Please design the post for a belt-tightening idler in a vacuum robot arm.

Its base stands in a slot of the arm, 24.1 mm wide and 6 mm deep, and slides 5 mm along it. A set screw pushes it there at half the slot's depth. An M5 screw from below, through a 5.5 mm slot in the floor, then clamps it. Heights count from the slot's floor: the arm's inner ledge is at 6 mm, the cover at 39 mm.

The belt is 30 mm wide with its middle at 23 mm, and runs on three bearings of 12 x 32 x 10 mm. At full torque it presses on them with about 720 N, square to the post. No coating that could flake; pressure is 1 Pa. One per robot, 150 robots a year.

The post is a short cantilever, so its root and its foot decide the sizes. I turn it from 303 bar, which needs no coating, with bearing seat, collar and foot in one chucking.

The 12 mm stem carries the bearings over 30 mm. The belt's 720 N acts 15 mm above the stem's root and makes 10.8 N m. With the M5 hole taken off, that is about 66 MPa, well inside what 303 bears.

At the base the lever is 23 mm and the moment 16.6 N m. The foot is a 24 mm disc, so the clamp screw must hold 16.6 / 0.012 = 1.4 kN to keep it from tipping, which an M5 can do. A round foot also slides in the slot without needing to be clocked.

A 16 mm collar, 2 mm high, lifts the bearings off the ledge and touches only their inner rings. The post ends at 38 mm, 1 mm under the cover.

CAD program (FreeCAD, mm):

```python
"""Upper idler post."""

import FreeCAD as App
import Part
from FreeCAD import Vector

PITCH = {3: 0.5, 4: 0.7, 5: 0.8, 6: 1.0}  # ISO metric coarse
GRIP = 0.02
DRILL_POINT = 0.3  # of a 118 degree drill, times its diameter
UPPER_BELT = 30
BELT_PLAY = 0.5
B6201 = (12, 32, 10)

UPPER_LEDGE = 11
POST_FLANGE = (34, 5)
POST_COLLAR = (15, 1.5)
POST_FOOT = POST_FLANGE[1] + POST_COLLAR[1]
ELBOW_POST_Z = 6
SLEEVE_Z = ELBOW_POST_Z + POST_FOOT
UPPER_FACE = UPPER_BELT + 2 * BELT_PLAY
UPPER_BELT_Z = SLEEVE_Z + UPPER_FACE / 2

# Bearings on a post run on a belt's back. The post's foot slides across the link in a slot,
# pushed by a jack screw in the wall, and is then clamped from below.
IDLER_FOOT = (24, 6)
IDLER_COLLAR = 16
bearings = 3
edge = 0.4

stem = bearings * B6201[2]
foot_r = IDLER_FOOT[0] / 2
collar_r = IDLER_COLLAR / 2
stem_r = (B6201[0] + GRIP / 2) / 2
foot_top = IDLER_FOOT[1]
collar_top = foot_top + UPPER_BELT_Z - stem / 2 - UPPER_LEDGE
top = collar_top + stem

# clamp screw
thread = 5
depth = 10
pilot = thread - PITCH[thread]
pilot_depth = depth + 2 * PITCH[thread]

# (radius, z) along the outside, with its edges chamfered, and back along the tapped hole
section = [
    (thread / 2, 0),
    (foot_r - edge, 0),
    (foot_r, edge),
    (foot_r, foot_top - edge),
    (foot_r - edge, foot_top),
    (collar_r, foot_top),
    (collar_r, collar_top - edge),
    (collar_r - edge, collar_top),
    (stem_r, collar_top),
    (stem_r, top - edge),
    (stem_r - edge, top),
    (0, top),
    (0, pilot_depth + DRILL_POINT * pilot),
    (pilot / 2, pilot_depth),
    (pilot / 2, depth),
    (thread / 2, depth),
]
points = [Vector(r, 0, z) for r, z in section]
profile = Part.Face(Part.makePolygon(points + points[:1]))
post = profile.revolve(Vector(0, 0, 0), Vector(0, 0, 1), 360)

result = post
Part.show(result)
```
